An 88 mm robot joint drive needs a rear closure over its driver board, 200 times a year. It seats on the 4 mm thick flange of the motor's end bell, which it clamps to the housing. That flange has a 72 mm bore; the board lies in that bore, its rear face 1.1 mm in front of the seat. Behind the board stand four M2 screw heads, 2 mm high, at 34.8 mm radius and at 62°, 155°, 205° and 298°, counted anticlockwise as seen from the drive's output, and a 5.2 mm high socket whose 14.5 mm wide plug leaves at 0°. A 4.5 mm cable, raised 1.6 mm off the board, starts at 31.5 mm radius at 270°, is held at 24.5 mm radius by a tie 0.8 mm thick, and bends into a central tube of 10 mm bore. The housing has five M4 threads on an 80 mm circle from 60° to 300°, which may also hold a light outer cover, and three M2.5 threads on a 79 mm circle at 90°, 210° and 330°. No drive torque passes through it. The robot works in dry rooms.

This is a shallow cup that must add little length. It is 4.3 mm high with a 1.2 mm floor, which leaves 4.2 mm above the board for components.

The cable needs 1.6 + 4.5 = 6.1 mm, or 6.9 with its tie, and the socket 5.2, so neither fits under the floor. Both get slots right through it: 15.5 mm wide for the plug, out to the rim, and 10 mm wide for the cable, in to the centre. A 28 mm central opening gives the cable room to bend into the tube.

A 71.9 mm pilot centres the cap and stops 0.15 mm short of the board. Four small pockets clear the screw heads by 0.5 mm.

The M2.5 heads are sunk, so the cap holds by itself and an outer cover can lie flat on its rim. Over the cable that cover needs a hollow at least 2 mm deep, as the tie stands 6.9 - (4.3 + 1.1) = 1.5 mm out of the cap's back. Its rim is solid under the M4 screws. Aluminium 7075-T6 does not creep there and keeps the thin floor stiff. The cup is turned from bar, then drilled and slotted.

The model, in OpenSCAD:

```openscad
// Large cap. z = 0 is its seat on the flange, and z points to the board, so its outer face lies below.

$fn = 96;
eps = 0.01;

FIT = 0.1;
LEAD = 0.3;

// the large drive
d = 88;
circle_d = 80;
bolt_clear = 4.5;      // M4
cap_bolt = 2.5;
cap_bolt_clear = 2.9;
cap_bolt_sink = 5.2;
bore = 10;
motor_d = 72;

CAP_H = 4.3;
CAP_FLOOR = 1.2;
CAP_MOUTH = 28;
BOARD_BOSS = 4.8;
BOARD_ANGLES = [62, 155, 205, 298];
CAP_RELIEF = 1.4;  // depth of the pockets over the board's screw heads
SOCKET_W = 15.5;
BOARD_BACK = 5.4;
REAR_ANGLES = [60:60:300];
CAP_ANGLES = [90, 210, 330];

cap_r = circle_d / 2 - 0.5;
tail_r = motor_d / 2 - 4.5;   // where the onward lead is soldered to the board, toward -y
board_r = motor_d / 2 - 1.2;  // the radius at which the board is screwed down

pilot = motor_d - FIT;
room = motor_d - 2.4;
high = BOARD_BACK - CAP_H - 0.15;

module pattern(r, angles) {
    for (a = angles) rotate(a) translate([r, 0, 0]) children();
}

// Cuts from z = lo up through the top of the rim.
module pocket(lo) {
    translate([0, 0, lo]) linear_extrude(high - lo + eps) children();
}

module body() {
    rotate_extrude($fn = 288)
        polygon([
            [room / 2, high],
            [pilot / 2 - LEAD, high],
            [pilot / 2, high - LEAD],
            [pilot / 2, 0],
            [d / 2, 0],
            [d / 2, LEAD - CAP_H],
            [d / 2 - LEAD, -CAP_H],
            [CAP_MOUTH / 2 + LEAD, -CAP_H],
            [CAP_MOUTH / 2, LEAD - CAP_H],
            [CAP_MOUTH / 2, CAP_FLOOR - CAP_H],
            [room / 2, CAP_FLOOR - CAP_H]
        ]);
}

difference() {
    body();

    pattern(circle_d / 2, REAR_ANGLES)
        translate([0, 0, -CAP_H - eps]) cylinder(d = bolt_clear, h = CAP_H + 2 * eps);

    pattern(cap_r, CAP_ANGLES)
        translate([0, 0, -CAP_H - eps]) {
            cylinder(d = cap_bolt_sink, h = cap_bolt + 0.2 + eps);
            cylinder(d = cap_bolt_clear, h = CAP_H + 2 * eps);
        }

    pocket(-CAP_H - eps)
        translate([0, -SOCKET_W / 2]) square([d, SOCKET_W]);

    pocket(-CAP_RELIEF)
        pattern(board_r, BOARD_ANGLES) circle(d = BOARD_BOSS);

    // the onward lead's way to the bore
    pocket(-CAP_H - eps)
        offset(r = 2.2) offset(delta = -2.2)
            translate([-bore / 2, -tail_r - 2.5]) square([bore, tail_r + 2.5]);
}
```
